- The tread of a floor switch, pressed by a shoe; it turns 6.5° down from level.
- Datum: pivot axis, x forward, z up, y from the centreline; mm.
- Shaft: 6 across, 99 long, with upright M3 threads at y ±45.5. It emerges from a housing whose bushes end at y ±40.4 and whose front is at x 8.5.
- Base deck: z −12, and −10 back from x 32. A floor-screw head starts at x 103.
- Upper stop: fixed pads at x −18, y ±45, z −6; the rest angle must be adjustable.
- Return spring: 18 across, upright at x 51, upper end at z 4; 34 N at rest, 57 pressed.
- Load: 700 N, at x 51 or at the front edge; none may reach the switch.
- Overall width at most 110.
- Spatter, wet soles; earthed through the spring.
- Yearly need: 30,000.

Ears, spring cup and ribbed tread in one piece suit die casting, and all of it opens along z, so the die needs no slides. The metal is aluminium A380, powder coated except at bores, threads and the spring's seat.

The underside of the toe slopes so that at 6.5° it lies flat on the deck. A foot at x 51 then bends the pedal as a beam between shaft and toe: 700 × 51 × 46 / 97 = 17 N·m. A shell with 2.5 mm walls, a skirt and four lengthwise ribs carries this. I estimate a peak near 110 MPa against a yield of 160, still to be tested.

The ears are 9 mm thick at the pivot, enough for a 3.2 mm cross hole for each M3 screw. Their tails are tapped M4 for set screws that meet the pads. The cup, about 21 mm at its mouth, keeps the spring from wandering. Cross ribs 1 mm high give wet soles grip.

CAD program (CadQuery, mm):

```python
"""Pedal. Here x runs from the base's rear edge and z from its underside, so the pivot axis lies at x 78, z 20."""

from math import cos, radians, tan
import cadquery as cq

WALL = 2.5
RIB = 2.2
DRAFT, CORE_DRAFT = 1.5, 3
LOCK_D = {3: 6.2, 4: 7.6, 5: 9.2}
LENGTH, WIDTH, DECK = 193, 97, 8
WAIST_X = 98.5
POST_X = 129
PIVOT_X, PIVOT_Z, BORE, SWING = 78, 20, 6, 6.5
PEDAL_REAR, PEDAL_SHOULDER, PEDAL_TOE, PEDAL_TOE_W = 89.5, 96.5, 179.5, 82.5  # the toe stops short of the floor screw
TREAD, SKIRT, LAND_X = 25, 15, 171
EAR_IN, EAR_OUT, EAR_R, EAR_STEP = 41, 50, 6.5, 1  # tail and neck stand EAR_STEP behind the boss
EAR_Y, EAR_BOTTOM = (EAR_IN + EAR_OUT) / 2, PIVOT_Z - EAR_R
EAR_TOP, EAR_HOLE = TREAD + 2, 3.2  # the ear screws are cross pins, in close holes
TAIL_X, TAIL_Z = 52.5, 16
REST_X = 60
REST_Y = EAR_Y - EAR_STEP / 2
LAND = [(x, PIVOT_Z - (PIVOT_Z - DECK) / cos(radians(SWING)) + (x - PIVOT_X) * tan(radians(SWING))) for x in (LAND_X, LENGTH)]  # the lower stop
PEDAL_EDGE = [(TAIL_X - 5, TAIL_Z), (PIVOT_X - 11, TAIL_Z, 6), (PIVOT_X - 4, EAR_BOTTOM, EAR_R),
              (PIVOT_X + 10, EAR_BOTTOM, 20), (WAIST_X + 4, SKIRT, 20), (*LAND[0], 20), LAND[1]]
TREAD_RIBS, TREAD_PITCH, GRIP = 9, 9, 1
PEDAL_RIBS = (-24, -12, 12, 24)
SPRING_D = 18
SPRING_L = 16
CUP_D = SPRING_D + 3


def mirrored(half):
    """A closed outline from its half on the +y side."""
    return [(x, -y) for x, y in half] + half[::-1]


def polygon(points):
    """A flat face on XY from its corners."""
    return cq.Face.makeFromWires(cq.Wire.makePolygon([cq.Vector(*p) for p in points], close=True))


def at_x(face, *xs):
    return [v for v in face.Vertices() if any(abs(v.X - x) < 0.01 for x in xs)]


def corners(face):
    """The vertices of a face that are still sharp."""
    ends = [(e.positionAt(t), e.tangentAt(t)) for e in face.Edges() for t in (0, 1)]
    ways = lambda v: [way for point, way in ends if (point - v.Center()).Length < 1e-4]
    return [v for v in face.Vertices() if abs(ways(v)[0].dot(ways(v)[1])) < 0.999]


def drafted(faces, start, end, angle=DRAFT, edge=0):
    """Faces carried from one height to another, narrowing by their draft, with the far edge rounded."""
    bodies = cq.Workplane()
    for face in faces:
        body = cq.Workplane(obj=cq.Solid.extrudeLinear(face, cq.Vector(0, 0, end - start), angle))
        if edge:
            body = body.faces(">Z").edges().fillet(edge)
        bodies = bodies.union(body)
    return bodies.translate((0, 0, start))


def under(line):
    """All that lies under a side profile of (x, z) and (x, z, radius) corners."""
    side = polygon([(-60, line[0][1]), (-60, -40), (260, -40), (260, line[-1][1]), *[p[:2] for p in line[::-1]]])
    for x, _, radius in line[1:-1]:
        side = side.fillet2D(radius, at_x(side, x))
    room = cq.Workplane(obj=cq.Solid.extrudeLinear(side, cq.Vector(0, 0, 200)))
    return room.translate((0, 0, -100)).rotate((0, 0, 0), (1, 0, 0), 90)


def pedal_outline():
    neck, boss = EAR_OUT - EAR_STEP, EAR_R + 0.5
    flank = [(PIVOT_X - boss - 4, neck), (PIVOT_X - boss, EAR_OUT), (PIVOT_X + boss, EAR_OUT), (PEDAL_REAR + 1, neck), (PEDAL_SHOULDER, EAR_OUT)]
    outline = polygon(mirrored([(PEDAL_REAR, EAR_IN), (TAIL_X, EAR_IN), (TAIL_X, neck), *flank, (PEDAL_TOE, PEDAL_TOE_W / 2)]))
    outline = outline.fillet2D(6, at_x(outline, PEDAL_TOE, *[x for x, _ in flank]))
    return outline.fillet2D(2, corners(outline))


def pedal_room():
    """The ribbed hollow under the tread, and the spring's cup."""
    bays = (
        cq.Sketch()
        .face(pedal_outline().outerWire().offset2D(-WALL)[0])
        .rect(2 * (PEDAL_REAR + WALL), WIDTH, mode="s")
        .push([(POST_X, y) for y in PEDAL_RIBS])
        .rect(LENGTH, RIB, mode="s")
        .reset()
        .push([(POST_X, 0)])
        .circle(CUP_D / 2 + RIB - 0.5, mode="s")
        .reset()
        .clean()
    )
    bays = [bay.fillet2D(1.8, corners(bay)) for bay in bays]
    cup = cq.Sketch().push([(POST_X, 0)]).circle(CUP_D / 2).reset()
    return [drafted(bays, EAR_BOTTOM, TREAD - WALL, CORE_DRAFT, edge=1), drafted(cup, EAR_BOTTOM, DECK + SPRING_L, CORE_DRAFT, edge=0.8)]


def pedal_casting():
    grip = cq.Workplane("XY", origin=(POST_X, 0, 0)).circle(CUP_D / 2 + WALL).extrude(GRIP)
    for k in range(TREAD_RIBS):
        rib = cq.Workplane("XY", origin=(POST_X + (k - 3) * TREAD_PITCH, 0, 0)).slot2D(WIDTH - 12 - 2 * k, 3.5, 90).extrude(GRIP)
        grip = grip.union(rib)
    ribs = []
    for foot in grip.faces("<Z").vals():
        rib = cq.Face.makeFromWires(foot.outerWire())
        sharp = corners(rib)
        ribs.append(rib.fillet2D(1, sharp) if sharp else rib)

    pedal = drafted([pedal_outline()], EAR_BOTTOM, TREAD, edge=1.2)
    pedal = pedal.union(drafted(ribs, TREAD, TREAD + GRIP, 20))

    # seats of the ear screws
    plate = cq.Sketch().rect(2 * EAR_R, LOCK_D[3] + 1.4).vertices().fillet(3).reset()
    seat = drafted(plate, TREAD - 1.5, EAR_TOP, 5, edge=0.4)
    for side in (-1, 1):
        pedal = pedal.union(seat.translate((PIVOT_X, side * EAR_Y, 0)))

    for room in [under(PEDAL_EDGE), *pedal_room()]:
        pedal = pedal.cut(room)
    return pedal


bore = cq.Workplane("XZ", origin=(PIVOT_X, 0, PIVOT_Z)).circle(BORE / 2).extrude(EAR_OUT, both=True)
ear_holes = (
    cq.Workplane("XY", origin=(0, 0, PIVOT_Z))
    .pushPoints([(PIVOT_X, -EAR_Y), (PIVOT_X, EAR_Y)])
    .circle(EAR_HOLE / 2)
    .extrude(TREAD)
)
rest_holes = cq.Workplane("XY").pushPoints([(REST_X, -REST_Y), (REST_X, REST_Y)]).circle(2).extrude(TREAD)

result = pedal_casting().cut(bore).cut(ear_holes).cut(rest_holes)
```
